Two collars limit the travel of a robot's lifting shaft, one near each end, and we want one design for both. That makes 1,200 a year.

The shaft is hardened, 16 mm, with shallow ball grooves, so it can't be drilled or tapped. Each collar's flat face runs against a urethane bumper of 30 mm outside and 18 mm bore. On the lower collar that face is 46 mm from the shaft's end, and the last 30 mm belong to the customer's gripper. At the top of its travel the lower collar runs into a 34.5 mm bore.

The drive can push with 416 N, and the collar must not slip. It has to come off with a hex key when the shaft is serviced. It is in plain sight beside the gripper, gets wiped down, and can't be allowed to rust.

A hardened shaft leaves clamping as the way to hold on. I turn a ring from 303 stainless, which needs no coating to stay clean, and slit it on one side. One M4 screw draws the slit shut.

At 2 N m the screw pulls 2 / (0.2 × 0.004) = 2,500 N. Round the bore that gives about 2π × 2,500 × 0.15 = 2,400 N of grip, less what it takes to bend the ring. The drive pushes with 416 N.

The ring is 32 mm across, so its face covers the whole bumper, and 11 mm high, which leaves the gripper 35 mm of shaft. The bore is 16.03 mm and the slit 1.2 mm. The screw sits 11.7 mm from the axis, its head in a 7.4 mm notch that runs out through the rim. The head stands about 0.7 mm beyond the ring and still clears the 34.5 mm bore by 0.6 mm.

The part in FreeCAD (millimetres):

```python
"""Stop collar."""

import FreeCAD as App
import Part
from FreeCAD import Vector

UP = Vector(0, 0, 1)
FORWARD = Vector(0, -1, 0)
CLEAR = {3: 3.4, 4: 4.5, 5: 5.5}

LEAD_IN = 0.5
QUILL_D = 16
COLLAR_D = 32
COLLAR_H = 11
SLIT, CLAMP_X, CLAMP_SEAT, CLAMP_CBORE = 1.2, 11.7, 3.2, 7.4  # each collar is slit, and drawn shut by one M4


def spin(points):
    """Revolves a section of (radius, z) about an upright axis."""
    section = Part.makePolygon([Vector(r, 0, z) for r, z in points + points[:1]])
    return Part.Face(section).revolve(Vector(0, 0, 0), UP, 360)


def clamp_notch():
    """The seat of the screw's head, which runs out through the rim."""
    r = CLAMP_CBORE / 2
    x0, x1 = CLAMP_X, CLAMP_X + CLAMP_CBORE
    z = COLLAR_H / 2
    a, b = Vector(x0, CLAMP_SEAT, z - r), Vector(x1, CLAMP_SEAT, z - r)
    c, d = Vector(x1, CLAMP_SEAT, z + r), Vector(x0, CLAMP_SEAT, z + r)
    slot = Part.Wire([
        Part.LineSegment(a, b).toShape(),
        Part.Arc(b, Vector(x1 + r, CLAMP_SEAT, z), c).toShape(),
        Part.LineSegment(c, d).toShape(),
        Part.Arc(d, Vector(x0 - r, CLAMP_SEAT, z), a).toShape(),
    ])
    return Part.Face(slot).extrude(Vector(0, COLLAR_D / 2, 0))


# The section, with a lead-in chamfer on each square corner
outer, bore = COLLAR_D / 2, (QUILL_D + 0.03) / 2
collar = spin([
    (outer - LEAD_IN, 0),
    (outer, LEAD_IN),
    (outer, COLLAR_H - LEAD_IN),
    (outer - LEAD_IN, COLLAR_H),
    (bore + LEAD_IN, COLLAR_H),
    (bore, COLLAR_H - LEAD_IN),
    (bore, LEAD_IN),
    (bore + LEAD_IN, 0),
])

collar = collar.cut(Part.makeBox(COLLAR_D, SLIT, COLLAR_H, Vector(0, -SLIT / 2, 0)))
collar = collar.cut(clamp_notch())

# Threads stand at their major diameter.
spot = Vector(CLAMP_X, CLAMP_SEAT, COLLAR_H / 2)
collar = collar.cut(Part.makeCylinder(CLEAR[4] / 2, CLAMP_SEAT - SLIT / 2, spot, FORWARD))
collar = collar.cut(Part.makeCylinder(4 / 2, COLLAR_D / 2, spot, FORWARD))

result = collar
Part.show(result)
```
